- In an air-operated toggle clamp, this piece joins the cylinder's rod to the knee pin that drives two links.
- Datum: the knee pin's axis. The rod comes square to it, with its shoulder 55 mm away and a thread M16 × 1.5, 32 mm long, pointing at the pin.
- The pin is 16 mm in diameter. Its middle 25 mm measure 16.03 and are to be held fast; the rest is 15.95. Its ends slide in guide slots and carry the links on the way.
- The links stand 50.5 mm apart, one on each side of this piece.
- Load: the cylinder gives at most 0.6 × 3117 = 1870 N, pushing or pulling, over 100 mm. The clamp's locking force goes from the links through the pin into the slots, except for about 0.5 kN along the rod.
- Workshop air, near a cooled furnace door.
- Quantity: 96 a year.

Its neighbours size this block far more than its load does. It is 50 mm wide, to fill the space between the links with 0.25 mm to spare on each side, so they stay in line on the pin.

The cross bore is reamed to 16 mm. The pin's thicker middle presses in, while its slimmer ends enter freely. Around the bore 8 mm of steel remain, and the section beside it sees only 1870 / (2 × 8 × 50) = 2.3 MPa.

From the other end an M16 × 1.5 hole goes 35 mm deep. It takes the rod's 32 mm of thread up to the shoulder and still leaves 12 mm of solid metal before the bore.

C45 takes a clean thread and a firm press fit without heat treatment, and is blackened against rust. At 96 a year a forging die would not pay. The block is milled from bar, 32 mm thick and rounded about the pin.

CAD program (build123d, mm):

```python
"""Rod eye."""

from build123d import *

G38 = 16.66
KNEE_D = 16
HOOK_W = 50
EYE_R = 16
EYE_LONG = 55
CYL63 = dict(bore=63, stroke=100, side=75, body=221, cap=40.5, square=56.5, screw=8, collar=45, nose=27, rod=20, shoulder=37, thread=16, tip=32, port=G38)
Y = Vector(0, 1, 0)
CUT = Mode.SUBTRACT
ON_BASE = (Align.CENTER, Align.CENTER, Align.MIN)


def block(xs, ys, zs, mode=Mode.ADD):
    """A box between two values on each axis; one number is a width about zero."""
    spans = [(-s / 2, s / 2) if isinstance(s, (int, float)) else s for s in (xs, ys, zs)]
    with Locations(tuple(sum(s) / 2 for s in spans)):
        Box(*(abs(s[1] - s[0]) for s in spans), mode=mode)


def rounds(d, starts, way, length, mode=Mode.ADD):
    with Locations(*[Plane(start, z_dir=way) for start in starts]):
        Cylinder(d / 2, length, align=ON_BASE, mode=mode)


def holes(d, starts, way, depth):
    rounds(d, starts, way, depth, CUT)


with BuildPart() as eye:
    block(2 * EYE_R, (0, EYE_LONG), HOOK_W)
    Cylinder(EYE_R, HOOK_W)
    Cylinder(KNEE_D / 2, HOOK_W, mode=CUT)
    holes(CYL63["thread"], [(0, EYE_LONG, 0)], -Y, CYL63["tip"] + 3)  # rod end M16 x 1.5

result = eye.part
```
